This is the middle layer of a small gear pump: the plate in which the two gears run, clamped between two flat ground faces.

Datum is the centre of the driving gear, seen from above.
- Gears: 15.8 mm over the tips, 3.00 mm wide, centres at (0, 0) and (-14.4, 0). Bearing play lets them shift 0.03 mm.
- Oil enters from below through a 5 mm hole at (-7.2, 8) and leaves upward through a 4 mm hole at (-7.2, -14).
- Four M4 screws pass at (±14.5, ±13), two 3 mm dowels at (3, -20) and (6, 19).
- The layer below is a 50 mm disc; do not stand out beyond it.

Pressure is 15 bar, at most 21, at 1,350 rpm in mineral oil. Gaps at tips and faces decide how much oil slips back, so keep them as small as running allows. Yearly need: 4,000.

Thickness is the size that matters. I grind the plate to 3.04 mm, which leaves the gears 0.04 mm of end play in all. Steel C45 grinds flat and holds that size.

The gear bores are 15.92 mm, 0.06 mm clear of the tips on each side. Bearing play can use half of that and the teeth still do not touch.

A 5 mm wide slot runs across the mesh from y = -14 to 14, measured between its end centres. It opens both sides of the mesh, one to the suction hole and the other to the delivery hole, in a single cut.

The outline is a 50 mm disc. The thinnest outer wall, beside the idler's bore, is 2.6 mm; at 21 bar it carries about 2.1 x 7.96 / 2.64 = 6 MPa. Dowel holes are 3.02 mm, a close slip fit. They are reamed in the same set-up in which the gear bores are milled, because the dowels alone line the bores up with the shafts.

CAD program (FreeCAD, mm):

```python
"""Gear plate."""

import math

import FreeCAD as App
import Part
from FreeCAD import Vector

M4_CLEAR = 4.5
PUMP_D = 50
MODULE = 0.8
TEETH = 18
GEAR_W = 3
END_PLAY = 0.04
TIP_PLAY = 0.12
CENTRES = MODULE * TEETH
GEAR_D = MODULE * (TEETH + 2) - 0.2  # the tips are ground after hardening
IDLER = (-CENTRES, 0)
PUMP_SCREWS = [(x, y) for x in (-14.5, 14.5) for y in (-13, 13)]
DOWELS = [(3, -20), (6, 19)]
DOWEL_SLIP = 3.02
GALLERY_Y = -14
SUCTION_D = 5

thickness = GEAR_W + END_PLAY
bore_r = (GEAR_D + TIP_PLAY) / 2

# suction and delivery pockets
mid_x = -CENTRES / 2
left = mid_x - SUCTION_D / 2
right = mid_x + SUCTION_D / 2
end_y = -GALLERY_Y + SUCTION_D / 2
meet_y = math.sqrt(bore_r**2 - right**2)  # where the pocket sides meet the gear bores

# gear bores and pockets in one outline
p1 = Vector(right, meet_y, 0)
p2 = Vector(right, -meet_y, 0)
p3 = Vector(right, GALLERY_Y, 0)
p4 = Vector(left, GALLERY_Y, 0)
p5 = Vector(left, -meet_y, 0)
p6 = Vector(left, meet_y, 0)
p7 = Vector(left, -GALLERY_Y, 0)
p8 = Vector(right, -GALLERY_Y, 0)
outline = Part.Wire([
    Part.Arc(p1, Vector(bore_r, 0, 0), p2).toShape(),
    Part.LineSegment(p2, p3).toShape(),
    Part.Arc(p3, Vector(mid_x, -end_y, 0), p4).toShape(),
    Part.LineSegment(p4, p5).toShape(),
    Part.Arc(p5, Vector(IDLER[0] - bore_r, IDLER[1], 0), p6).toShape(),
    Part.LineSegment(p6, p7).toShape(),
    Part.Arc(p7, Vector(mid_x, end_y, 0), p8).toShape(),
    Part.LineSegment(p8, p1).toShape(),
])
cuts = [Part.Face(outline).extrude(Vector(0, 0, thickness))]

for x, y in PUMP_SCREWS:
    cuts.append(Part.makeCylinder(M4_CLEAR / 2, thickness, Vector(x, y, 0)))
for x, y in DOWELS:
    cuts.append(Part.makeCylinder(DOWEL_SLIP / 2, thickness, Vector(x, y, 0)))

plate = Part.makeCylinder(PUMP_D / 2, thickness)
for tool in cuts:
    plate = plate.cut(tool)

result = plate.removeSplitter()
Part.show(result)
```
